- Fits inside the root of a drone arm, a carbon tube of 27 mm outside and 25 mm inside diameter.
- It supports metal bushes, 6 mm outside diameter, that cross the tube's full diameter at two places: 9 mm and 42 mm from the tube's end.
- It must stop the tube going oval there.
- Three motor leads run past it. Keep at least 6 mm free on one side.
- Worst load: 445 N across the tube at the outer bushes, from a knock on the motor.
- It never moves in service and is not replaced.
- Dry, 0 to 40 °C.
- The yearly requirement is 12,000.

The insert has to join metal and carbon for good, so bonding suits it, and ABS takes epoxy well. It is injection moulded, and its two cross holes are then drilled to 6.1 mm in a jig, which leaves 0.05 mm of glue around each bush.

An upright slab, 9 mm wide, stands across the bore. Its curved edges follow the tube with a 0.1 mm glue gap and support the wall above and below. On each side (25 − 9) / 2 = 8 mm stays free for the leads.

The slab is solid around the bushes and cored elsewhere to 1.5 mm walls on a 2 mm centre web, which saves plastic. Draft thins these walls to 1.2 mm at the curved edges. Moulded solid, the 9 mm thick lands at the bushes would be six times as thick as the walls, and would sink and hold voids. So cores in the mould form both cross holes at 5 mm, which leaves (9 − 5) / 2 = 2 mm of plastic on each side. Draft widens these holes to 5.2 mm at the curved edges, so the drill still cuts all round as it opens them to 6.1 mm. The slab is 49 mm long: it starts 2 mm outside the tube's end and runs 5 mm past the outer bush's centre. The inner end has a lead-in for sliding it home.

The model, in build123d:

```python
"""Root insert. Bonded upright in the tube, it holds the bushes and keeps the tube round.
The origin is on the tube's axis at the bushes 9 mm from its end; x runs into the tube, z along the bushes."""

from build123d import *

TUBE_D = 27  # stock carbon tube 27 x 25
TUBE_WALL = 1
LOCK_PITCH = 33  # between the centres of the two cross holes
DRAFT = 1
TUBE_ROOT = 9  # from the tube's end to the first cross hole's centre
BUSH_D = 6
BOND_LINE = 0.05  # round each bush, in tube and insert
BUSH_HOLE_D = BUSH_D + 2 * BOND_LINE
CORE_D = 5  # of the cross holes as moulded, before they are drilled
INSERT_W = 9  # leaves wire passages on each side
INSERT_PROUD, INSERT_NOSE, INSERT_BOND_LINE = 2, 5, 0.1
INSERT_WALL, INSERT_WEB, INSERT_LAND = 1.5, 2, 9  # the land is solid round each bush


def insert_body():
    x0, x1, radius = -TUBE_ROOT - INSERT_PROUD, LOCK_PITCH + INSERT_NOSE, TUBE_D / 2 - TUBE_WALL - INSERT_BOND_LINE
    with BuildPart() as moulded:
        with BuildSketch():
            with Locations(((x0 + x1) / 2, 0)):
                RectangleRounded(x1 - x0, INSERT_W, INSERT_WALL)
        extrude(amount=TUBE_D / 2, both=True, taper=DRAFT)
        with BuildSketch(Plane.XY):
            with BuildLine():
                Polyline((x0, 0), (x1, 0), (x1, radius - 1), (x1 - 2, radius), (x0, radius), close=True)  # with a lead-in at the nose
            make_face()
        revolve(axis=Axis.X, mode=Mode.INTERSECT)
        land = INSERT_LAND / 2
        for plane in (Plane.XY, Plane.XY.rotated((180, 0, 0))):
            with BuildSketch(plane.offset(INSERT_WEB / 2)):
                for a, b in ((x0 + INSERT_WALL, -land), (land, LOCK_PITCH - land)):
                    with Locations(((a + b) / 2, 0)):
                        RectangleRounded(b - a, INSERT_W - 2 * INSERT_WALL, 1)
            extrude(amount=radius, taper=-DRAFT / 2, mode=Mode.SUBTRACT)
        with BuildSketch():  # cores from both mould halves keep the lands from sinking
            with Locations((0, 0), (LOCK_PITCH, 0)):
                Circle(CORE_D / 2)
        extrude(amount=TUBE_D / 2, both=True, taper=-DRAFT / 2, mode=Mode.SUBTRACT)
    return moulded.part


body = insert_body()
with BuildPart() as drilled:
    add(body)
    with Locations((0, 0), (LOCK_PITCH, 0)):
        Hole(BUSH_HOLE_D / 2)  # drilled after moulding

result = drilled.part
```
